The lid closes a robot's wrist gear case and steadies its pinion. Measure from the main axis, with the pinion's axis at x = 56 mm. The case's rim is an oval of 48 mm outer and 41 mm inner radius about both axes, under a gasket squeezed to 0.8 mm. M3 threads lie 44.5 mm from the main axis at 120, 180 and 240°, the same distance from the pinion's axis at −60, 0 and 60°, and at x = 28, y = ±44.5 mm. Dowels of 3 mm at (0, 44.5) and (56, −44.5) reach 3.7 mm into the lid. A 50 mm shaft turns through it on the main axis, with a lip seal 62 mm outside and 7 mm wide. The pinion's end runs in a bearing 24 mm outside and 5 mm wide, flush with the lid's inner face, which takes up to 490 N sideways. IP54, and three a year.

Two seats on opposite faces set the thickness. The seal needs 7 mm from outside and a lip to stop against, so the lid is 8 mm thick and keeps a 1 mm lip round a 54 mm hole. The turning shaft clears that hole by 2 mm all round.

I mill it from 6061. Outline, dowel holes and the pinion bearing's seat are cut from inside in one set-up, because the dowels are what put that bearing on the pinion's line. The dowel holes are 3.03 mm, a slip fit, and 5 mm deep. The screws have ordinary 3.4 mm clearance and only clamp.

Under the bearing a 21 mm relief, 0.6 mm deep, keeps the turning inner ring off the lid and leaves a shoulder for the outer one. There 2.4 mm of metal remains.

Round the bearing a curved pocket, 5.5 mm deep, takes out weight. It leaves a 3.5 mm ring of metal to carry the 490 N, and a 2.5 mm skin outside.

The part in CadQuery (millimetres):

```python
"""Wrist lid."""

import math
import cadquery as cq

CLEAR = {3: 3.4, 4: 4.5, 5: 5.5, 6: 6.6}
LEAD_IN = 0.5
B6802 = (15, 24, 5)


def ring_of(radius, count, first=0):
    return [(radius * math.cos(math.radians(first + 360 * k / count)), radius * math.sin(math.radians(first + 360 * k / count))) for k in range(count)]


MODULE = 1
WRIST_TEETH, PINION_TEETH = 78, 34
WRIST_CENTRES = MODULE * (WRIST_TEETH + PINION_TEETH) / 2
CASE_R = 48
CASE_ROOM = 41
LID_T = 8
LID_LIP = 54
WRIST_SEAL = (50, 62, 7)
LID_POCKET_R, LID_POCKET_W, LID_POCKET_ARC, LID_POCKET_DEPTH = 28, 25, 240, 5.5  # round the pinion's bearing
PINION_RELIEF = (21, 0.6)  # under that bearing
RIM_R = (CASE_R + CASE_ROOM) / 2
LID_SCREWS = ring_of(RIM_R, 6)[2:5] + [(WRIST_CENTRES + x, y) for x, y in ring_of(RIM_R, 6, -60)[:3]] + [(WRIST_CENTRES / 2, RIM_R), (WRIST_CENTRES / 2, -RIM_R)]
DOWELS = [(0, RIM_R), (WRIST_CENTRES, -RIM_R)]
DOWEL_SLIP = 3.03


def slot_arc(radius, width, arc):
    """An arc-shaped slot with round ends, centred on +x."""

    def at(r, degrees):
        return (r * math.cos(math.radians(degrees)), r * math.sin(math.radians(degrees)))

    inner, outer, middle, end = radius - width / 2, radius + width / 2, at(radius, arc / 2), math.radians(arc / 2)
    tip = (middle[0] - width / 2 * math.sin(end), middle[1] + width / 2 * math.cos(end))
    return (
        cq.Workplane("XY", origin=(WRIST_CENTRES, 0, 0))
        .moveTo(*at(inner, -arc / 2))
        .threePointArc((inner, 0), at(inner, arc / 2))
        .threePointArc(tip, at(outer, arc / 2))
        .threePointArc((outer, 0), at(outer, -arc / 2))
        .threePointArc((tip[0], -tip[1]), at(inner, -arc / 2))
        .close()
    )


lid = (
    cq.Workplane("XY")
    .center(WRIST_CENTRES / 2, 0)
    .slot2D(WRIST_CENTRES + 2 * CASE_R, 2 * CASE_R)
    .extrude(LID_T)
)

# wrist seal and screws, from the top
lid = lid.faces(">Z").workplane(origin=(0, 0, LID_T)).cboreHole(LID_LIP, WRIST_SEAL[1], WRIST_SEAL[2])
lid = lid.faces(">Z").edges(cq.selectors.RadiusNthSelector(0)).chamfer(LEAD_IN)
lid = lid.faces(">Z").workplane(origin=(0, 0, LID_T)).pushPoints(LID_SCREWS).hole(CLEAR[3])

# pinion bearing, from below
lid = (
    lid.faces("<Z")
    .workplane(origin=(WRIST_CENTRES, 0, 0))
    .cboreHole(PINION_RELIEF[0], B6802[1], B6802[2], B6802[2] + PINION_RELIEF[1])
)
lid = lid.faces("<Z").edges(cq.selectors.RadiusNthSelector(1)).chamfer(0.3)

lid = lid.cut(slot_arc(LID_POCKET_R, LID_POCKET_W, LID_POCKET_ARC).extrude(LID_POCKET_DEPTH))
lid = lid.cut(cq.Workplane("XY").pushPoints(DOWELS).circle(DOWEL_SLIP / 2).extrude(5))

result = lid
```
